This plate closes the top of a survey quadcopter's hub; we build 60 a year. Datum: hub centre, x across, y towards the tail, in mm.

Four arms swing on 7.9 trunnions at (±46, ±46), and a 4 mm pin locks each at (±73.7, ±57.4). M3 spacers from the lower plate stand at (±49.5, ±75) and (±70, ±28). On top sit four dampers for 7 mm holes at (±32, ±22), three M3-size dome lugs at radius 79 (left, right, rear), and a mast on M3 screws at (±10, -55) and (±10, -70).

A front panel hangs from the last pair. Its side walls rise past the plate from (±32, -58) to (±44, -79). Between them, a button and a buzzer behind its front wall reach back to y = -77.5 at the plate's height. One loom comes up through a grommet for a 14 mm hole at (-17, -44). Fingers and signal leads need a way down around (0, 55).

A lock pin pushes sideways with 260 N; a knocked mast pulls 85 N at each screw.

The plate is flat and full of holes, so I cut it by laser from 2 mm aluminium 7075 and anodise it. The pin's 260 N on 4 x 2 mm is 33 MPa of bearing pressure, which 2 mm carries easily. The laser's edge is not good enough for a turning trunnion or a close pin, so the 8 mm and 4.1 mm holes are reamed in a jig.

The outline is a disc of 85 mm radius with four lobes, 50 mm wide and reaching 99 mm along the diagonals. That leaves about 4 mm of metal outside each lock hole and puts the outer spacers inside the lobes.

At the front, two notches let the panel's side walls pass and leave a tongue between them, which carries the panel and the mast's front screws. The tongue ends at y = -76, clear of the button and the buzzer. A 52 x 34 mm opening at the rear gives room for leads and fingers. There is also a 48 mm hole in the middle. The corners of the outline are rounded to 4 mm.

CAD program (CadQuery, mm):

```python
"""Upper plate."""

import math
import cadquery as cq

M3_CLEAR = 3.2
SHEET = 2
ARM_ANGLES = (225, 45, 315, 135)
FOLD_WAYS = (-1, -1, 1, 1)  # each arm folds toward its own side
PIVOT_R = 65
ARM_FOLD = 45
SPACER_D = 6
UPPER_R = 85
LOBE_R = 99
LOBE_W = 50
CLAMP_W = 30
TRUNNION_HOLE = 8
LOCK_R = 30
LOCK_HOLE = 4.1
STOP_X, FOLD_STOP_X = 23, 24
STOP_Y = (CLAMP_W + SPACER_D) / 2
DAMPER_AT = (32, 22)
DAMPER_HOLE = 7
LOOM_HOLE_AT = (-17, -44)
LOOM_BORE = 10
GROMMET_WALL = 2
LUG_ANGLES = (0, 90, 180)
LUG_R = 79
PANEL_BACK = -58
PANEL_CORNER, PANEL_BACK_X, PANEL_BOLTS = (44, -79), 32, [(-10, -70), (10, -70)]
MAST_POSTS = [(-10, -55), (10, -55)]
SIDES = (-1, 1)


def turned(x, y, angle):
    a = math.radians(angle)
    return x * math.cos(a) - y * math.sin(a), x * math.sin(a) + y * math.cos(a)


def both_sides(half):
    """A closed outline from its right half."""
    return [*half, *((-x, y) for x, y in reversed(half))]


PIVOTS = [turned(PIVOT_R, 0, a) for a in ARM_ANGLES]
LOCK_HOLES = [turned(LOCK_R, 0, side * ARM_FOLD / 2) for side in SIDES]  # in the clamp: one meets the pin when the arm is spread, the other when it is folded
LOCKS = [turned(PIVOT_R + LOCK_HOLES[1][0], way * LOCK_HOLES[1][1], a) for a, way in zip(ARM_ANGLES, FOLD_WAYS)]
SPREAD_STOPS = [turned(PIVOT_R + STOP_X, -way * STOP_Y, a) for a, way in zip(ARM_ANGLES, FOLD_WAYS)]
FOLD_STOPS = [(x + math.copysign(FOLD_STOP_X, x), y - math.copysign(STOP_Y, y)) for x, y in PIVOTS]
SPACERS = SPREAD_STOPS + FOLD_STOPS
DAMPERS = [(x * DAMPER_AT[0], y * DAMPER_AT[1]) for x in SIDES for y in SIDES]

tongue = [(16, -76), (25, PANEL_BACK + 1), (PANEL_BACK_X + 2, PANEL_BACK + 1), (PANEL_CORNER[0] + 2.5, PANEL_CORNER[1]), (70, -92)]
panel_gap = cq.Workplane("XY").polyline(both_sides(tongue)).close().extrude(SHEET)
window = cq.Workplane("XY").center(0, 55).rect(52, 34).extrude(SHEET).edges("|Z").fillet(8)

plate = (
    cq.Workplane("XY")
    .circle(UPPER_R)
    .extrude(SHEET)
    .union(cq.Workplane("XY").rect(2 * LOBE_R, LOBE_W).extrude(SHEET))
    .union(cq.Workplane("XY").rect(LOBE_W, 2 * LOBE_R).extrude(SHEET))
    .rotate((0, 0, 0), (0, 0, 1), 45)
    .cut(panel_gap)  # the service panel slides over the tongue
    .edges("|Z")
    .fillet(4)
    .cut(window)  # signal leads, and fingers to the board's sockets
)

result = (
    plate.faces(">Z")
    .workplane(origin=(0, 0, 0))
    .pushPoints([LOOM_HOLE_AT])
    .hole(LOOM_BORE + 2 * GROMMET_WALL)  # the daylight sensor's lead
    .pushPoints([(0, 0)])
    .hole(2 * 24)
    .pushPoints(PIVOTS)
    .hole(TRUNNION_HOLE)
    .pushPoints(LOCKS)
    .hole(LOCK_HOLE)
    .pushPoints([*SPACERS, *PANEL_BOLTS, *MAST_POSTS, *(turned(LUG_R, 0, a) for a in LUG_ANGLES)])
    .hole(M3_CLEAR)
    .pushPoints(DAMPERS)
    .hole(DAMPER_HOLE)
)
```
